Design the shaft that joins a leg's lower fork to its bearing block. All distances run along the shaft from the cross pin's centre.

- Fork: slot 22.15 mm wide, ears reaching 17 mm from the pin.
- Pin: 15 mm, in two flanged dry bushes, 17 mm outside, each with a flange 23 mm across and 1 mm thick.
- Block: front face at 36 mm. Its seal, 37 to 44 mm, runs on 32 mm diameter.
- Two taper roller bearings, 25 mm bore; the outer faces of their inner rings lie at 46 and 106 mm.
- Lock nut M25 × 1.5, 10.5 mm thick, behind the second bearing. The cap's inside is at 123 mm.

The leg loads the pin with up to 4,300 N across the shaft, in either direction, many times an hour. We need 300 a year.

The load hangs in front of the bearings, so bending decides. The neck must pass the fork's slot; at 19 mm diameter, and 27 mm from the pin, it sees 4,300 × 27 / 673 = 172 MPa. That load reverses, so I choose 42CrMo4, turned from bar, with 4 mm radii at both ends of the neck.

From there a cone widens to the 32 mm collar, which carries the seal's lip and ends at 46 mm as the first bearing's shoulder. The 25 mm journal follows. At the shoulder it sees 4,300 × 46 / 1,534 = 129 MPa.

The thread starts at 106 mm behind a 3 mm relief and ends at 119 mm. That gives the nut its full length and leaves 4 mm to the cap.

The eye is a turned ball of 17 mm radius, milled flat to 20 mm. With two 1 mm bush flanges it fills the slot but for 0.15 mm. A centre in the tail end supports the shaft in the lathe.

The part in CadQuery (millimetres):

```python
"""Pivot shaft."""

import math
import cadquery as cq

BLOCK_GAP = 36
TAPER_ID = 25
TAPER_T = 15
FRONT_CONE, REAR_CUP = 10, 55  # from the block's front face: outer face of the front bearing's inner ring, inner face of the rear bearing's outer ring
LEAD_IN = 0.5
BALL_R, BALL_TIP, EYE_W = 17, 16, 20
NECK_D, NECK_R, NECK_END, COLLAR_D = 19, 4, 27, 32
SHAFT_THREAD, SHAFT_RELIEF_W, SHAFT_RELIEF_D, SHAFT_ROOT_R, CENTRE_DEPTH = 13, 3, 22.7, 0.6, 3.5
collar_from = NECK_END + 6.5  # 4300 N across the lower shaft bends its neck by 172 MPa
collar_end = BLOCK_GAP + FRONT_CONE
nut_at = BLOCK_GAP + REAR_CUP + TAPER_T
end = nut_at + SHAFT_THREAD
EYE_BORE = 17


def rims(d, *heights):
    """Picks the round edges about the z axis that have this diameter and these heights."""
    return lambda edge: (edge.geomType() == "CIRCLE" and abs(edge.radius() - d / 2) < 1e-4
                         and any(abs(edge.Center().z - z) < 1e-4 for z in heights))


ball_top = math.sqrt(BALL_R**2 - NECK_D**2 / 4)

shaft = (
    cq.Workplane("XZ")
    .moveTo(0, -BALL_TIP)
    .lineTo(math.sqrt(BALL_R**2 - BALL_TIP**2), -BALL_TIP)
    .threePointArc((BALL_R, 0), (NECK_D / 2, ball_top))
    .lineTo(NECK_D / 2, NECK_END)
    .lineTo(COLLAR_D / 2, collar_from)
    .lineTo(COLLAR_D / 2, collar_end - 2 * LEAD_IN)
    .lineTo(COLLAR_D / 2 - 2 * LEAD_IN, collar_end)
    .lineTo(TAPER_ID / 2, collar_end)
    .lineTo(TAPER_ID / 2, nut_at - SHAFT_RELIEF_W)
    .lineTo(SHAFT_RELIEF_D / 2, nut_at - SHAFT_RELIEF_W)
    .lineTo(SHAFT_RELIEF_D / 2, nut_at)
    .lineTo(TAPER_ID / 2, nut_at)
    .lineTo(TAPER_ID / 2, end - 2 * LEAD_IN)
    .lineTo(TAPER_ID / 2 - 2 * LEAD_IN, end)
    .lineTo(CENTRE_DEPTH * math.tan(math.radians(30)), end)
    .lineTo(0, end - CENTRE_DEPTH)
    .close()
    .revolve(360, (0, 0), (0, 1))
)
shaft = shaft.edges().filter(rims(NECK_D, ball_top, NECK_END)).fillet(NECK_R)
shaft = shaft.edges().filter(rims(TAPER_ID, collar_end)).fillet(SHAFT_ROOT_R)

# the eye: two flats and a cross bore
flats = (
    cq.Workplane("XY", origin=(0, 0, -BALL_R))
    .pushPoints([(0, side * (EYE_W + BALL_R) / 2) for side in (-1, 1)])
    .box(3 * BALL_R, BALL_R, NECK_END - NECK_R + BALL_R, centered=(True, True, False))
)
eye = cq.Workplane("XZ").circle(EYE_BORE / 2).extrude(BALL_R, both=True)
shaft = shaft.cut(flats).cut(eye)
shaft = shaft.edges().filter(rims(EYE_BORE, 0)).chamfer(2 * LEAD_IN)

result = shaft
```
